Children program this robot with arrow keys on top of its head. Each key sits loose over a switch on the circuit board and must click wherever the finger lands.

Heights from the board's top:
- Switch plunger: 3.5 mm across, top at 4.3, travel 0.25, 1.6 N to click.
- Head's shell: a guide with a trapezoid opening, from 6.95 up to the outer skin at about 11.7. At the forward key the skin slopes down to 9.2 at the opening's narrow end.
- Opening, seen from the switch's centre: from 4.85 behind to 6.75 ahead, 13.9 mm wide at the back and 4.5 at the front, with rounded corners.
- A neighbouring key's base begins 7.5 behind the centre.

The keys are laid in the upturned shell and the board is screwed in over them. A key must neither fall out nor be held down by the shell. The top is seen and touched all day. Four keys a robot, 200,000 a year.

The key must rest on the switch and nothing else. A cross-shaped stem, 3 mm across, reaches down to the plunger at 4.3. A flange, 1 mm thick and 0.9 mm wider than the key all round, lies under the guide and keeps the key in. It stays 0.3 mm below the guide's edge, so the shell cannot hold the key down.

The outline follows the opening with 0.25 mm of play on each side. The guide is nearly 5 mm tall, but only 2.2 mm at the forward key's narrow end. Even where it is tall, its play would let the key tilt by 0.5 mm in 4.7, or 6 degrees. The flange stops it sooner when a finger lands off centre. At worst, with the finger on the narrow end, the flange's back edge rises 0.3 mm to the guide and the stem's front edge, 6.9 mm away, sinks 0.25 mm with the plunger: the key clicks at a tilt of 4.6 degrees.

The top stands at 13.55, almost 2 mm above the skin, and slopes down toward the narrow end, so a finger can feel which way the arrow points.

It is moulded in ABS as a hollow cap with 1.2 mm sides and a 1.5 mm top. The gate is on the flange, where nobody sees it.

The stem is a cross of two ribs, 3 mm long and 0.9 mm thick at the root. A solid stem would leave a sink mark in the top: it would be 3 mm thick where it joins a 1.5 mm wall, which bears a rib of about 0.9 mm.

The part in build123d (millimetres):

```python
"""Direction key. x = y = 0 is the switch's centre; z = 0 lies 1.85 below the board's top."""

from build123d import *

CUT = Mode.SUBTRACT
WALL, RIB = 1.5, 1.2
DRAFT, FIT_DRAFT = 1.0, 0.6
BOARD_Z = 0.25
BOARD_T = 1.6
KEY_SEAT = 8.5
KEY_TOP = 15.4
TACT_H = 4.3


def outline(*corners):
    """A polygon; a third number in a corner is its radius."""
    with BuildSketch() as sketch:
        with BuildLine():
            Polyline(*[c[:2] for c in corners], close=True)
        make_face()
        for c in corners:
            if len(c) > 2 and c[2]:
                fillet(sketch.vertices().sort_by_distance((c[0], c[1], 0))[0], c[2])
    return sketch.sketch


def grown(shape, by):
    with BuildSketch() as sketch:
        add(shape)
        offset(amount=by)
    return sketch.sketch


def rise(sketch, z0, z1, slope=DRAFT, mode=Mode.ADD, round=0, bevel=0, on=Plane.XY):
    """Extrudes the sketch from z0 to z1, narrowing by the slope; round or bevel breaks the far edge."""
    way = on.z_dir * (1 if z1 > z0 else -1)
    axis = Axis((0, 0, 0), way)
    with BuildPart(mode=Mode.PRIVATE) as feature:
        extrude(on.offset(z0) * sketch, abs(z1 - z0), dir=way, clean=False)
        if slope:
            draft(feature.faces().sort_by(axis)[1:-1], Plane(on.offset(z0).origin, z_dir=way), slope)
        if round:
            fillet(feature.faces().sort_by(axis)[-1].edges(), round)
        if bevel:
            chamfer(feature.faces().sort_by(axis)[-1].edges(), bevel)
    add(feature.part, mode=mode)


def key_outline():
    """A direction key, about its switch, pointing to +x."""
    return outline((-4.6, -6.6, 0.8), (6.5, -2.1, 1), (6.5, 2.1, 1), (-4.6, 6.6, 0.8))


shape = key_outline()
tip = KEY_TOP - 1.5

stem = BOARD_Z + BOARD_T + TACT_H
with BuildPart() as cap:
    rise(shape, KEY_SEAT, KEY_TOP, FIT_DRAFT)
    rise(outline((-7, KEY_TOP + 1), (-7, KEY_TOP), (-2, KEY_TOP), (8, tip), (8, KEY_TOP + 1)), -8, 8, 0, CUT, on=Plane.XZ)
    rise(grown(shape, 0.9), KEY_SEAT, KEY_SEAT - 1, 0)
    with BuildPart(mode=CUT):
        rise(grown(shape, -RIB), KEY_SEAT - 1, KEY_TOP - WALL)
        rise(outline((-7, KEY_TOP), (-2, KEY_TOP - WALL), (8, tip - WALL), (8, KEY_TOP)), -8, 8, 0, CUT, on=Plane.XZ)
    for x, y in ((1.5, 0.45), (0.45, 1.5)):  # the stem is a cross of thin ribs, which spares the top a sink mark
        rise(outline((-x, -y), (x, -y), (x, y), (-x, y)), KEY_TOP - WALL, stem)

result = cap.part
```
